- Carries an inkjet head and lets it be turned at least 1° each way, then locked, to set its nozzle rows square.
- Datum: the centre of the nozzle face; y toward the machine's slide plate, z up.
- Head: its 40 x 46 mm nose passes through. It locates by two 2.47 mm pegs, 3 mm long, at (-20, 35) and (0, -35), and takes M3 screws at (-20, -35), (20, -35) and (0, 35).
- The head plate in front has a 3 mm dowel at (32, 0) and M3 threads at (±34, ±44).
- Two opposed M3 set screws push on the part's edge at y 42, z ±30.
- Room: y -55 to 45, z ±60.
- Load: under 0.3 kg, shaken by the lift. Ink may drip on it.
- 300 a year.

The head has to turn about a fixed point and still sit by its own pegs, so one flat plate does both. It is 84 x 102 x 4 mm, which puts its edge at y 42 for the set screws.

A reamed 3.02 mm hole turns on the dowel without play that matters. Around it, four slots of 7 x 4 mm lie tangentially. The M3 screws can move 2 mm each way in them. At the farthest slot, 79 mm from the dowel, that is 1.4°, enough for the 1° asked. Loosened, these screws let the plate turn; tightened, they lock it.

The window clears the head's nose by 0.5 mm, since the reamed peg holes do the locating. The pegs are 3 mm long and stay inside the 4 mm plate.

Stainless 304 resists the ink, takes M3 threads in 4 mm and stands up to set screws on its edge. The plate is laser-cut, then tapped and reamed in a jig.

CAD program (build123d, mm):

```python
"""Adjusting plate, drawn in the machine's coordinates.

The brief's datum, the centre of the nozzle face, is at (-356, -122, 280) here; x runs from the nozzles into the machine.
"""

import math
from build123d import *

CAP_T = 1
WASHER = {3: (3.2, 7, 0.5), 5: (5.3, 10, 1)}  # ISO 7089
DOWEL_SLIP = {3: 3.02, 5: 5.1}
NOSE_X = -357
NOZZLES_AT, NOZZLE_SIZE, HEAD_PLATE_X, ADJUSTER_T, HEAD_FLANGE_T = (-122, 280), (40, 46), (NOSE_X + CAP_T, -345), 4, 4.5
ADJUSTER_SIZE = (84, 102)
ADJUSTER_SLOT = (7, 4)
PIVOT_Y = -90
PEG_D = 2.5
PEGS_AT = ((-20, 35), (0, -35))
WAY = {"+x": (1, 0, 0), "-x": (-1, 0, 0), "+y": (0, 1, 0), "-y": (0, -1, 0), "+z": (0, 0, 1), "-z": (0, 0, -1)}
CUT = Mode.SUBTRACT
BOTH = (-1, 1)
STANDING = (Align.CENTER, Align.CENTER, Align.MIN)


def about(middle, size):
    return middle - size / 2, middle + size / 2


def across(axis, at):
    """The sketch plane square to an axis; its coordinates are the other two, in the order x, y, z."""
    return {"x": Plane.YZ.offset(at), "y": Plane.XZ.offset(-at), "z": Plane.XY.offset(at)}[axis]


def prism(axis, span, sketch, mode=Mode.ADD):
    extrude(across(axis, min(span)) * sketch, amount=abs(span[1] - span[0]), dir=WAY["+" + axis], mode=mode)


def outline(points, radius=0):
    """A polygon with rounded corners; a third number is that corner's own radius."""
    corners = [p[:2] for p in points]
    if sum(a[0] * b[1] - a[1] * b[0] for a, b in zip(corners, corners[1:] + corners[:1])) < 0:
        corners.reverse()
    with BuildSketch() as sketch:
        Polygon(*corners, align=None)
        for point in points:
            if r := point[2] if len(point) > 2 else radius:
                fillet(sketch.vertices().sort_by_distance(point[:2])[0], r)
    return sketch.sketch


def oblong(u, v, radius=0):
    return outline([(u[0], v[0]), (u[1], v[0]), (u[1], v[1]), (u[0], v[1])], radius)


def discs(points, d):
    with BuildSketch() as sketch:
        with Locations(*points):
            Circle(d / 2)
    return sketch.sketch


def slots(points, length, width, turn=0):
    with BuildSketch() as sketch:
        with Locations(*points):
            SlotOverall(length, width, rotation=turn)
    return sketch.sketch


def rod(axis, span, d, at=(0, 0), mode=Mode.ADD):
    prism(axis, span, discs([at], d), mode)


def facing(way, points, along=None, frame=Location()):
    """Places whose z looks the given way: a screw's head stands on each. along is the slot that it sits in."""
    x_dir = WAY[along or ("+y" if way[1] == "x" else "+x")]
    return [frame * Plane(p, x_dir, WAY[way]).location for p in points]


def sunk(places, depth):
    return [p * Pos(0, 0, -depth) for p in places]


def drill(places, d, depth, start=0):
    with Locations(*sunk(places, start + depth)):
        Cylinder(d / 2, depth, align=STANDING, mode=CUT)


ADJUSTER_X = (HEAD_PLATE_X[1], HEAD_PLATE_X[1] + ADJUSTER_T)
ADJUSTER_WASHERS = facing("+x", [(ADJUSTER_X[1], NOZZLES_AT[0] + u * 34, NOZZLES_AT[1] + v * 44) for u in BOTH for v in BOTH])
ADJUSTER_SCREWS = sunk(ADJUSTER_WASHERS, -WASHER[3][2])
PEGS = [(NOZZLES_AT[0] + u, NOZZLES_AT[1] + v) for u, v in PEGS_AT]
PIEZO_SCREWS = facing("+x", [(ADJUSTER_X[1] + HEAD_FLANGE_T, NOZZLES_AT[0] + u, NOZZLES_AT[1] + v) for u, v in ((-20, -35), (20, -35), (0, 35))])


def window_outline(play):
    """The nozzle plate's outline about its middle, grown all round."""
    return oblong(*(about(0, size + 2 * play) for size in NOZZLE_SIZE), 3 + play)


def nozzle_window(x, play):
    prism("x", x, Pos(NOZZLES_AT) * window_outline(play), CUT)


with BuildPart() as plate:
    pivot = (PIVOT_Y, NOZZLES_AT[1])
    prism("x", ADJUSTER_X, oblong(*map(about, NOZZLES_AT, ADJUSTER_SIZE), 4))
    nozzle_window(ADJUSTER_X, 0.5)
    rod("x", ADJUSTER_X, DOWEL_SLIP[3], pivot, CUT)
    for _, y, z in (p.position for p in ADJUSTER_SCREWS):
        prism("x", ADJUSTER_X, slots([(y, z)], *ADJUSTER_SLOT, math.degrees(math.atan2(z - pivot[1], y - pivot[0])) + 90), CUT)
    prism("x", ADJUSTER_X, discs(PEGS, PEG_D), CUT)
    drill(PIEZO_SCREWS, 3, ADJUSTER_T, HEAD_FLANGE_T)

result = plate.part
```
